- One of two side frames that carry and guard the camera in the nose of a racing quadcopter; 3,000 a year.
- Datum: y along the craft (nose negative), z up from the bottom plate's top face.
- Bottom plate: M3 screw from below at y −55. Top plate: rests at z 21.6, M3 screw from above at y −28.5.
- A 5 mm post ends under the frame at y −40.5, z 14.6.
- Roof sheet: slopes 30°, rising forward, with M2.5 screws square to it at (−40.5, 25.8) and (−56.35, 34.95).
- Camera: swings on an M2 screw at (−56.3, 15.3). It is 26 mm wide, with a 1 mm washer on each side. Tilted 40° up, its lens reaches y −72.4.
- Load: 100 N rearward on the foremost point, at z 20.5.
- Outdoors, with frequent crashes. Air must pass through to the boards behind.

An open frame that takes 100 N on a thin rim wants a strong metal, so I mill it from 7075-T6 plate.

It is 6 mm thick, which leaves 1.5 mm on each side of the M3 threads tapped into its edges. The profile is symmetrical through its thickness, with a 0.4 mm chamfer round both faces, so one part serves left and right.

The nose is an arc of 21 mm radius reaching y −76, about 3.5 mm ahead of the tilted lens. Its rim is 2.3 mm wide and spans about 28 mm between the middle bar and the roof rail. The knock lands some 7 mm from the bar: 100 × 7.4 × 20.8 / 28.2 = 546 N mm on 5.3 mm³, or about 100 MPa, well below yield.

The pivot has a boss of 3.4 mm radius in the middle bar. A heel rests on the post. Inside corners are at least 1.25 mm, so a 2.5 mm cutter can clear them.

CAD program (CadQuery, mm):

```python
"""Cage side."""

import math
import cadquery as cq

M2_CLEAR = 2.2
ARM_T = 6
CLAMP_T = 1.6
CLAMP_TOP = ARM_T + CLAMP_T
REAR_POST = 14
FRONT_POST = 7
TOP_Z = CLAMP_TOP + REAR_POST
TOP_SCREW_Y = -28.5
CAGE_T = 6
NOSE, NOSE_R, NOSE_RIM = (-55, 20.5), 21, 2.3
ROOF_SEAT, ROOF_SLOPE, RAIL = (-40.5, 25.8), 30, 2.5  # the rear roof screw's seat
ROOF_PITCH = 18.3
ROOF_FRONT = -25
FOOT_Y, FOOT_END, FOOT_H, THROAT_Y = -55, -51, 4, -61
TAIL_END, TAIL_H = -25.5, 4.5
BAR_START, BAR_SLOPE, BAR_W = (-71, 13.7), 14.5, 1.8
PIVOT, PIVOT_BOSS = (-56.3, 15.3), 3.4
CHIN_WINDOW = ((-71, 11.6), (-61, 14), (-64.3, 3.6))
HEEL, HEEL_WINDOW, HEEL_SLOT = (-43.5, -37.5, -33), (-40.7, 17.9), (6.3, 2.8)
CAGE_NOOK, CAGE_EDGE = 1.25, 0.4  # least inside radius, and the bright chamfer round both faces


def sin(angle):
    return math.sin(math.radians(angle))


def cos(angle):
    return math.cos(math.radians(angle))


def along_roof(s, up=0):
    """A point of the cage's side: s back from the rear roof screw, and up from the roof's seat."""
    return ROOF_SEAT[0] + s * cos(ROOF_SLOPE) + up * sin(ROOF_SLOPE), ROOF_SEAT[1] - s * sin(ROOF_SLOPE) + up * cos(ROOF_SLOPE)


def along_bar(y, down=0):
    return y, BAR_START[1] + ((y - BAR_START[0]) * sin(BAR_SLOPE) - down) / cos(BAR_SLOPE)


def bed():
    """The plane of the side's lower face."""
    return cq.Workplane("XY", origin=(0, 0, -CAGE_T / 2))


def near(body, *points):
    """The upright edges of a plate nearest to the points."""
    return body.newObject([body.edges("|Z").edges(cq.selectors.NearestToPointSelector((*p, 0))).val() for p in points])


def outline(*corners):
    """A plate with a closed outline through corners (x, y, radius)."""
    plate = bed().polyline([c[:2] for c in corners]).close().extrude(CAGE_T)
    for x, y, radius in corners:
        if radius:
            plate = near(plate, (x, y)).fillet(radius)
    return plate


def cage_plate():
    """The side lying flat: x is the craft's y, and y its height."""
    slope_end = along_roof((ROOF_SEAT[1] - TOP_Z) / sin(ROOF_SLOPE))
    far, heel_z, tail_z = NOSE[0] - 2 * NOSE_R, CLAMP_TOP + FRONT_POST, TOP_Z - TAIL_H
    reach = (
        bed()
        .moveTo(NOSE[0], NOSE[1] - NOSE_R)
        .lineTo(NOSE[0] + 2 * NOSE_R, NOSE[1] - NOSE_R)
        .lineTo(NOSE[0] + 2 * NOSE_R, NOSE[1] + NOSE_R)
        .lineTo(NOSE[0], NOSE[1] + NOSE_R)
        .threePointArc((NOSE[0] - NOSE_R, NOSE[1]), (NOSE[0], NOSE[1] - NOSE_R))
        .close()
        .extrude(CAGE_T)
    )

    window = (
        outline((*along_bar(far), 0), (*along_bar(TAIL_END), 0), (TAIL_END, 2 * TOP_Z, 0), (far, 2 * TOP_Z, 0))
        .intersect(outline((*along_roof(10, -RAIL), 0), (*along_roof(-50, -RAIL), 0), (far, 0, 0)))
        .intersect(bed().center(*NOSE).circle(NOSE_R - NOSE_RIM).extrude(CAGE_T))
        .cut(bed().center(*PIVOT).circle(PIVOT_BOSS).extrude(CAGE_T))
    )
    window = near(window, along_roof(ROOF_FRONT, -RAIL)).fillet(6)
    window = near(window, BAR_START, along_roof(0, -RAIL), along_bar(PIVOT[0] - PIVOT_BOSS), along_bar(PIVOT[0] + PIVOT_BOSS)).fillet(CAGE_NOOK)

    plate = outline(
        (far, 0, 0), (FOOT_END, 0, 0.5), (FOOT_END, FOOT_H, 1.5), (THROAT_Y, FOOT_H, 2.5), (THROAT_Y, PIVOT[1] - PIVOT_BOSS - 1.5, 3),
        (PIVOT[0] + PIVOT_BOSS, PIVOT[1] - PIVOT_BOSS + 0.5, 3), (*along_bar(PIVOT[0] + PIVOT_BOSS + 0.5, BAR_W), CAGE_NOOK), (*along_bar(HEEL[0] - 3, BAR_W), CAGE_NOOK),
        (HEEL[0], heel_z, 2), (HEEL[1], heel_z, 3), (HEEL[2], tail_z, 4), (TAIL_END, tail_z, 0.5), (TAIL_END, TOP_Z, 0.5), (*slope_end, 1.6), (*along_roof(-50), 0),
    ).intersect(reach)
    plate = near(plate, along_roof(ROOF_FRONT - 2)).fillet(4)
    return (
        plate.cut(window)
        .cut(outline(*[(*p, CAGE_NOOK) for p in CHIN_WINDOW]))
        .cut(bed().center(*HEEL_WINDOW).slot2D(*HEEL_SLOT, 8).extrude(CAGE_T))
    )


CAGE_TAPS = [((FOOT_Y, 0), (0, 1), 3, FOOT_H), ((TOP_SCREW_Y, TOP_Z), (0, -1), 3, TAIL_H),  # mouth, way, thread, length
             *[(along_roof(s), (-sin(ROOF_SLOPE), -cos(ROOF_SLOPE)), 2.5, deep) for s, deep in ((0, RAIL + 1), (-ROOF_PITCH, RAIL + 0.3))]]

side = cage_plate()
side = side.newObject([edge for face in side.faces("|Z").vals() for edge in face.outerWire().Edges()]).chamfer(CAGE_EDGE)
side = side.cut(bed().center(*PIVOT).circle(M2_CLEAR / 2).extrude(CAGE_T))
for at, way, d, deep in CAGE_TAPS:
    mouth = cq.Plane(origin=(*at, 0), xDir=(0, 0, 1), normal=(*way, 0))
    side = side.cut(cq.Workplane(mouth).circle(d / 2).extrude(deep))

result = side
```
